The left end of a pool cleaner's front brush needs a bearing holder that comes off downward with the brush. Datum: x from the robot's centre plane, y rearward from the front axle, z up from the floor.

It holds a flanged plastic bushing, 21 mm outside and 16 mm long, on the brush's axis at y −22.3, z 38.1. The bushing's flange bears on the holder at x = 143, and the brush turns up to x = 141.

The chassis cheek faces it at x = 160.7 to 161. The cheek has two 4.1 mm holes, reached from outside, at y −28, z 67 and y 0, z 29. A rib of the cheek at y = 3 reaches inward to x = 152; its lower edge is at z = 38, 2.2 mm thick, and it thickens upward. Keep 15 mm above the floor.

Set down nose first, the 7.5 kg robot puts 40 N upward on this bearing. Chlorinated water must drain out. 40,000 a year.

The holder is 17 mm deep and stands between the brush and the cheek. It is an ABS moulding drawn along the brush's axis: a box with 2.5 mm walls, open toward the cheek, so one pull forms walls, bosses and bore.

A 26 mm boss carries the bushing. Two screw bosses run right up to the cheek's face, so that tightening the 3.9 mm screws does not bend the box. Each has a pilot hole about 16 mm deep.

A slot, open at the top, slides up on the chassis's rib. It is 2.3 mm wide at the bottom and flares toward its mouth to find the rib. The block round the slot crosses the box's sloping wall, so both halves of the mould form it. Its front and lower faces, inside the box, lean 0.6° so that the block thickens toward the box's floor and the core draws off; with the opposite lean, which the rear and top faces outside the box need, they would hold the core by 0.15 mm. The slot's floor meets the rib's lower edge, so rib and screws together fix the height, and the rib takes fore-and-aft knocks. The 40 N load is small for this section. The box stops about 1 mm short of the cheek, and it drains through that gap and a 24 mm high opening in its front wall. A narrow limb runs up to z = 88.

The model, in build123d:

```python
"""Brush holder left."""

from functools import cache
from math import acos, cos, degrees, pi, radians, sin, tan
from build123d import *

WALL = 2.5
DRAFT = 1
FIT_DRAFT = 0.6  # on bores, journals, ribs and teeth
SCREW_PILOT = 3.1
BOSS_D = 8
ROUND, RIB_ROUND = 1.3, 0.7  # inside corners of mouldings: half a wall between walls, a quarter at the roots of ribs and teeth
SHUT_OFF = 4  # the lean of an edge or step on which the halves of a mould shut
TRACK_PITCH = 9.4
FRONT_TEETH = 42
BELT_OUT = 2
TREAD_H = 4
FRONT_R = FRONT_TEETH * TRACK_PITCH / (2 * pi)
FRONT_Z = FRONT_R + BELT_OUT + TREAD_H
CHEEK_X = 163
GUARD_R = 59
MODULE = 2
RING_TEETH = 50
PINION_TEETH = 12
GEAR_CENTRES = MODULE * (RING_TEETH - PINION_TEETH) / 2
DRIVE_ANGLE = 54  # the drive's place round the front axle, up from rearward; the brush's axis lies opposite
DRIVE_Y, DRIVE_Z = GEAR_CENTRES * cos(radians(DRIVE_ANGLE)), FRONT_Z + GEAR_CENTRES * sin(radians(DRIVE_ANGLE))
BRUSH_Y, BRUSH_Z = -DRIVE_Y, 2 * FRONT_Z - DRIVE_Z
BRUSH_BUSH_D = 21
HOLDER_X, HOLDER_TOP = 143, 88
HOLDER_SCREWS = ((-28, 67), (0, 29))
HOLDER_KEY_Y, HOLDER_KEY_Z, HOLDER_KEY_T = 3, 38, 2.2  # a rib of the chassis that the holder is pushed up on


def slope(angle):
    return tan(radians(angle))


def rect(u0, v0, u1, v1, radius=0):
    (u0, u1), (v0, v1) = sorted((u0, u1)), sorted((v0, v1))
    return [(u0, v0, radius), (u1, v0, radius), (u1, v1, radius), (u0, v1, radius)]


def both_sides(half):
    """The whole outline from its +u half, given in the order of rising v."""
    return [*half, *[(-u, *rest) for u, *rest in reversed(half) if u]]


def outline(corners, inset=0, z=0, plane=Plane.XY):
    """A closed sketch through corners (u, v, radius), drawn in by inset (one value, or one for each side)."""
    points, count = [Vector(c[0], c[1], z) for c in corners], len(corners)
    hand = 1 if sum(a.cross(b).Z for a, b in zip(points, points[1:] + points[:1])) > 0 else -1
    insets = inset if isinstance(inset, (list, tuple)) else [inset] * count
    ways = [(points[(k + 1) % count] - points[k]).normalized() for k in range(count)]
    edges, ends = [], []
    for k, corner in enumerate(corners):
        before, after = ways[k - 1], ways[k]
        turn = before.cross(after).Z
        point = points[k] + (after * insets[k - 1] - before * insets[k]) * (hand / turn)
        radius = corner[2] if len(corner) > 2 else 0
        if radius:
            radius = max(radius - (insets[k - 1] + insets[k]) / 2 * (hand if turn > 0 else -hand), 0.2)
        half = acos(before.dot(after)) / 2
        middle = point + (after - before).normalized() * (radius / cos(half) - radius)
        ends.append((point - before * radius * tan(half), middle if radius else None, point + after * radius * tan(half)))
    for k, (start, middle, end) in enumerate(ends):
        if middle is not None:
            edges.append(Edge.make_three_point_arc(start, middle, end))
        edges.append(Edge.make_line(end, ends[(k + 1) % count][0]))
    return plane * Wire(edges)


def between(low, high):
    """The face that joins an edge of one sketch to its twin in the next: flat or conical where it can be."""
    a, b, c, d = low @ 0, low @ 1, high @ 1, high @ 0
    if low.geom_type == GeomType.LINE and abs((b - a).cross(d - a).normalized().dot(c - a)) < 1e-7:
        return Face(Wire.make_polygon([a, b, c, d]))
    if low.geom_type == GeomType.CIRCLE:
        axis, angle = Axis(low.arc_center, (a - low.arc_center).cross(low % 0)), degrees(low.length / low.radius)
        coaxial = (high.arc_center - low.arc_center).cross(axis.direction).length < 1e-7
        if coaxial and abs(degrees(high.length / high.radius) - angle) < 1e-7 and (low % 0).cross(high % 0).length < 1e-7:
            return Face.revolve(Edge.make_line(a, d), angle, axis)
    return Face.make_surface_from_curves(low, high)


def ruled(*sketches):
    """A loft that runs straight from sketch to sketch."""
    edges = [sketch.edges() for sketch in sketches]
    if len(edges[0]) == 1:
        return Solid.make_loft(list(sketches), ruled=True)
    sides = [between(*pair) for low, high in zip(edges, edges[1:]) for pair in zip(low, high)]
    return Solid(Shell([Face(sketches[0]), *sides, Face(sketches[-1])]))


def pad(corners, z0, z1, draft=DRAFT, inset=0, plane=Plane.XY):
    """A sketch extruded from z0 to z1, narrowing by the draft."""
    return ruled(outline(corners, inset, z0, plane), outline(corners, inset + abs(z1 - z0) * slope(draft), z1, plane))


def spun(profile, u=0, v=0, plane=Plane.XY):
    """A profile of (radius, height), with a third size where the corner is rounded, revolved about the plane's normal through (u, v)."""
    plain = all(len(corner) == 2 for corner in profile)
    sketch = Face(Wire.make_polygon([(r, 0, z) for r, z in profile]) if plain else outline(profile, plane=Plane.XZ))
    return plane * (Pos(u, v) * Solid.revolve(sketch, 360, Axis.Z))


def peg(u, v, d, z0, z1, draft=FIT_DRAFT, plane=Plane.XY):
    """A round boss or hole, d across at z0, narrowing by the draft toward z1."""
    return spun([(0, z0), (d / 2, z0), (d / 2 - abs(z1 - z0) * slope(draft), z1), (0, z1)], u, v, plane)


def boss(u, v, d, z0, z1, radius=ROUND, sunk=1, plane=Plane.XY):
    """A peg whose root blends into the flat wall at z0; its foot is sunk in that wall."""
    r, foot, back = d / 2, d / 2 + radius + 0.05, z0 + (sunk if z1 < z0 else -sunk)
    return spun([(0, back), (foot + sunk * slope(FIT_DRAFT), back), (foot, z0), (r, z0, radius), (r - abs(z1 - z0) * slope(FIT_DRAFT), z1), (0, z1)], u, v, plane)


def creases(shape, where=lambda point: True, inside=True):
    """The sharp inside (or outside) edges of a shape whose middles lie where asked."""
    meeting, found = {}, []
    for face in shape.faces():
        for edge in face.edges():
            meeting.setdefault(edge, []).append((face, edge))
    for edge, sides in meeting.items():
        if len(sides) == 2 and where(point := edge @ 0.5):
            first, second = (face.normal_at(point) for face, _ in sides)
            if first.get_angle(second) > 30 and (first.cross(second).dot(sides[0][1] % 0.5) < 0) == inside:
                found.append(edge)
    return found


def pilot(u, v, mouth, end, d=SCREW_PILOT, plane=Plane.XY):
    """The hole for a thread-forming screw."""
    return peg(u, v, d + 0.1, mouth, end, 0.55, plane)


def cheek_inside(z):
    """The cheek's inner face, which leans for draft."""
    return CHEEK_X - 2.9 + (FRONT_Z + GUARD_R - z) * slope(0.55)


HOLDER_SHAPE = [(-39, 21, 14), (9, 20, 6), (9, 34, 6), (-16, 70, 10), (-16, 77), (-26, 77), (-26, HOLDER_TOP, 2), (-39, HOLDER_TOP, 4)]


def holder_fork():
    """The block round the slot. Its lower and front faces lie inside the box and free the core; the rear and top ones lie outside and draw the other way."""
    half, floor, end = HOLDER_KEY_T / 2 + WALL + 0.2, HOLDER_X + 1, CHEEK_X - 3
    corners = rect(HOLDER_KEY_Y - half, HOLDER_KEY_Z - WALL, HOLDER_KEY_Y + half, HOLDER_KEY_Z + 9)
    lean = (end - floor) * slope(FIT_DRAFT)
    return ruled(outline(corners, 0, end, Plane.YZ), outline(corners, [-lean, lean, lean, -lean], floor, Plane.YZ))  # lower, rear, top, front


def holder_drain():
    return pad(rect(-40, 44, -35, 68), CHEEK_X - 3, CHEEK_X - 11, SHUT_OFF, plane=Plane.YZ)


def holder_slot():
    """It takes the chassis's rib, and widens upward to find it."""
    half = HOLDER_KEY_T / 2 + 0.05
    side = [(half, 0), (half + 0.1, 7.5), (half + 1.1, 9.5), (half + 1.1, 14)]
    return pad([(HOLDER_KEY_Y + u, HOLDER_KEY_Z + v) for u, v in both_sides(side)], CHEEK_X - 3, HOLDER_X - 1, -FIT_DRAFT, plane=Plane.YZ)


@cache
def make_brush_holder_left():
    end = CHEEK_X - 3
    with BuildPart() as holder:
        add(pad(HOLDER_SHAPE, end, HOLDER_X, plane=Plane.YZ))
        add(pad(HOLDER_SHAPE, end, HOLDER_X + WALL, inset=WALL, plane=Plane.YZ), mode=Mode.SUBTRACT)
        fillet(creases(holder.part), ROUND)
        add(holder_drain(), mode=Mode.SUBTRACT)
        add(boss(BRUSH_Y, BRUSH_Z, BRUSH_BUSH_D + 5, HOLDER_X + WALL, end, RIB_ROUND, plane=Plane.YZ))
        add([boss(y, z, BOSS_D - 0.4, HOLDER_X + WALL, cheek_inside(z), RIB_ROUND, plane=Plane.YZ) for y, z in HOLDER_SCREWS])
        add(holder_fork())
        add(holder_slot(), mode=Mode.SUBTRACT)
        add(peg(BRUSH_Y, BRUSH_Z, BRUSH_BUSH_D, HOLDER_X, end, plane=Plane.YZ), mode=Mode.SUBTRACT)
        add([pilot(y, z, cheek_inside(z), HOLDER_X + 2, plane=Plane.YZ) for y, z in HOLDER_SCREWS], mode=Mode.SUBTRACT)
    return holder.part


result = make_brush_holder_left()
```
